Upper arm or thigh of a ladder-climbing robot; 12 a year, used indoors.

Datum: the shoulder axis, at the link's mid-depth. X runs to the elbow, Z along the axis.
- Shoulder: a hub bears on the link at Z -30, centred by a 42 mm bearing ring, with four M6 screws on a 64 mm circle. A nut plate, 62 mm square, lies inside.
- Elbow: a pin through both sides at X 265, in 15 mm seats.
- The lower link is a 50 mm square tube, 52 mm over its bearing flanges. It turns on the pin on this link's +Y side, from 42° to 152° off the line back to the shoulder, with a tail of 30 mm.
- A 4.5 mm cable enters at the shoulder end. Two clamps, 12 mm square, hold it inside the +Z wall at X 102 and 160.
- Half of the links are fitted turned over: the hub then bears at Z 30, and the clamps sit inside the -Z wall.
- An 8 mm guide rod with 18 mm rod ends runs inside the tube at Z 0, up to 22 mm off the middle toward -Y, from a lever on the shoulder's axle to the lower link. The lever's spacer, key and circlip go in through the bore opposite the hub.
- Load: 1,030 N along Y at the elbow, 80 mm outside the link's mid-plane.

The load bends the link with 273 Nm and twists it with 82 Nm, which calls for a closed box. I take 70 x 60 x 3 mm tube, sawn and milled on its four sides. Bending alone gives only 18 MPa; the twist at the open elbow end decides.

- At 42° the lower link's edge crosses the +Y wall 76 mm behind the pin. A 54 mm wide mouth therefore runs back 62 mm, then bends at R100 into a 20° taper with a root of R15, with no sharp corner. At the crossing it is still 52 mm wide, 1 mm clear of the lower link on each side. The opposite wall is open only from 6.5 mm behind the pin outward.
- I estimate 221 MPa at the mouth's edge under full load, still to be tested. That rules out softer 6063; 6061-T6 yields at 240 MPa.
- Two 38 mm windows through both wide walls let the cable clamps in.
- Both narrow walls are open behind the hub, for the cable.
- The pin's two holes are reamed in line.

The part in build123d (millimetres):

```python
"""Upper link. Box tube along x. Its +y wall is opened at the elbow, for the lower link, and both narrow walls behind the hub, for the cable."""

import math
from typing import NamedTuple
from build123d import *

def sin(degrees):
    return math.sin(math.radians(degrees))


def cos(degrees):
    return math.cos(math.radians(degrees))


def ring_of(radius, count, first=0):
    return [(radius * cos(first + k * 360 / count), radius * sin(first + k * 360 / count)) for k in range(count)]


CLEAR = {3: 3.4, 4: 4.5, 5: 5.5, 6: 6.6, 8: 9, 10: 11, 12: 13.5}
LEAD = 0.5  # lead-in chamfers


class Bearing(NamedTuple):
    bore: float
    outside: float
    width: float
    land: float  # outside of the inner ring


HUB_BEARING = Bearing(20, 42, 12, 27)
LINK = 265  # shoulder to elbow, hip to knee
TUBE_W, TUBE_D, TUBE_WALL = 70, 60, 3  # upper link
LINK_WINDOW, LINK_WINDOWS, MOUTH_HALF, MOUTH_R = 38, (75, 130), TUBE_D / 2 - TUBE_WALL, 6.5
LINK_MOUTH, MOUTH_TAPER, MOUTH_BLEND, MOUTH_ROOT = 80, 20, 100, 15  # the load, outside the link's mid-plane, twists the tube's open end, so the long mouth runs out in a taper
MOUTH_TIP = LINK - LINK_MOUTH - MOUTH_HALF / math.tan(math.radians(MOUTH_TAPER))
LONG_MOUTH = [(LINK - LINK_MOUTH, MOUTH_HALF, MOUTH_BLEND), (MOUTH_TIP, 0, MOUTH_ROOT), (LINK - LINK_MOUTH, -MOUTH_HALF, MOUTH_BLEND)]
HUB_HOLES = ring_of(32, 4, 45)
PIN_STEP = 15
LINK_CLAMPS = (102, 160)
UP = (Align.CENTER, Align.CENTER, Align.MIN)


def circles(points, d):
    with Locations(*points):
        Circle(d / 2, mode=Mode.SUBTRACT)


def lead_ins(points, d, z, way=1):
    """Chamfers the mouths of bores in the face at z, which looks along way."""
    with Locations(*(Plane((x, y, z), z_dir=(0, 0, -way)) for x, y in points)):
        Cone(d / 2 + LEAD, d / 2, LEAD, align=UP, mode=Mode.SUBTRACT)


def rounded_outline(points):
    """A polygon of (x, y, corner radius), in the sketch that is open."""
    with BuildLine() as line:
        Polyline(*(p[:2] for p in points), close=True)
    face = Face(line.wire())
    for x, y, radius in points:
        if radius:
            face = face.fillet_2d(radius, [min(face.vertices(), key=lambda v: math.dist((v.X, v.Y), (x, y)))])
    return face if face.normal_at().Z > 0 else -face


LINK_BORE = HUB_BEARING.outside + 0.06

with BuildPart() as link:
    with BuildSketch(Plane.YZ.offset(-TUBE_W / 2)):
        Rectangle(TUBE_W, TUBE_D)
        Rectangle(TUBE_W - 2 * TUBE_WALL, TUBE_D - 2 * TUBE_WALL, mode=Mode.SUBTRACT)
    extrude(amount=LINK + TUBE_W)
    with BuildSketch(Plane.XZ):
        with Locations((LINK - MOUTH_R + LINK / 2, 0), (-MOUTH_R - LINK / 2, 0)):
            RectangleRounded(LINK, 2 * MOUTH_HALF, MOUTH_R)
    extrude(amount=TUBE_W, both=True, mode=Mode.SUBTRACT)
    with BuildSketch(Plane.XZ):
        add(rounded_outline([(LINK + TUBE_W, MOUTH_HALF, 0), *LONG_MOUTH, (LINK + TUBE_W, -MOUTH_HALF, 0)]))
    extrude(amount=TUBE_W, dir=(0, 1, 0), mode=Mode.SUBTRACT)
    with BuildSketch():
        with Locations((LINK / 2 - TUBE_W / 2, 0)):
            SlotOverall(LINK + 2 * TUBE_W, TUBE_W)
        circles([(0, 0)], LINK_BORE)
        circles(HUB_HOLES, CLEAR[6])
        circles([(x, 0) for x in LINK_WINDOWS], LINK_WINDOW)
        circles([(x, 0) for x in LINK_CLAMPS], CLEAR[4])
        circles([(LINK, 0)], PIN_STEP)
    extrude(amount=TUBE_D, both=True, mode=Mode.INTERSECT)
    for way in (-1, 1):
        lead_ins([(0, 0)], LINK_BORE, way * TUBE_D / 2, way)
        lead_ins([(LINK, 0)], PIN_STEP, way * TUBE_D / 2, way)

result = link.part
```
